People near a robot arm read its state from a band of light round its tool housing, visible from every side. Eight lamps shine upward from a circuit board, at 45° steps on a radius of 28.7 mm, inside an aluminium wall. Heights count from a ledge on that wall, which runs from radius 39 to the outside at 41 mm. Level with the ledge, eight windows 7 mm wide lead through the wall, in line with the lamps and open at the top until the flange goes on; the board lies 4.4 mm below. A flange closes the housing at 3 mm, and its spigot hangs down to 1.5 mm between radii 30 and 32. We need a part that carries the light out and lets the windows be sealed against dust, 1,500 times a year.

The light has to turn from upward to outward, pass under the spigot and spread round the rim. One piece does all three, though the last only in part: a ring on the ledge with eight spokes that reach in through the windows.

Each spoke ends over its lamp in a 45° face, 1.2 mm high. Against air, polycarbonate reflects light inside itself beyond about 39°, so the face needs no mirror coating. Against silicone the limit is about 63°, so the face must be kept clean of it. The spoke stays 1.2 mm high under the spigot, which leaves 0.3 mm, then rises to the ring's full 2.8 mm. The ring runs from radius 39.2 to 41 mm, flush with the wall, and ends 0.2 mm below the flange.

The spokes are 6 mm wide, with 0.5 mm on each side for the clear silicone that beds the part and seals the windows. It must also fill each window over its spoke, up to the flange, or dust gets in over the ring and under the spigot. Translucent polycarbonate softens the eight spots but does not even them out, for they lie 32 mm apart round a ring only 1.8 mm deep; at least three face a reader on any side. Injection moulding forms ring and spokes in one shot.

The part in FreeCAD (millimetres):

```python
"""Light ring. Its spokes reach in through the windows and end in a prism over each lamp. It is bedded in clear silicone, which seals the windows. The ledge lies at z = 19."""

import FreeCAD as App
import Part
from FreeCAD import Vector

WRIST_R = 41
TOOL_H = 22
TOOL_BORE = 64
LIGHT_T = 3
LIGHT_WALL = 2
LIGHT_SLOT = 7
LIGHT_R, PRISM = 28.7, 1.2  # circle of the lamps, and height of the prisms over them


def ring(bore, outside, z0, z1):
    base = Vector(0, 0, z0)
    return Part.makeCylinder(outside / 2, z1 - z0, base).cut(Part.makeCylinder(bore / 2, z1 - z0, base))


LIGHTS_AT = [45 * k for k in range(8)]

low, high, inner = TOOL_H - LIGHT_T, TOOL_H - 0.2, WRIST_R - LIGHT_WALL + 0.2

# The top of a spoke climbs towards the top of the ring and ends just inside its wall.
slope = (high - low - PRISM) / (inner - TOOL_BORE / 2)
profile = [
    (LIGHT_R - PRISM / 2, low),
    (inner + 0.5, low),
    (inner + 0.25, high - 0.25 * slope),
    (TOOL_BORE / 2 + 0.5, low + PRISM),
    (LIGHT_R + PRISM / 2, low + PRISM),
]
half = LIGHT_SLOT / 2 - 0.5
points = [Vector(x, -half, z) for x, z in profile]
spoke = Part.Face(Part.makePolygon(points + points[:1])).extrude(Vector(0, 2 * half, 0))
spokes = [spoke.rotated(Vector(0, 0, 0), Vector(0, 0, 1), angle) for angle in LIGHTS_AT]

guide = ring(2 * inner, 2 * WRIST_R, low, high).multiFuse(spokes).removeSplitter()

result = guide
Part.show(result)
```
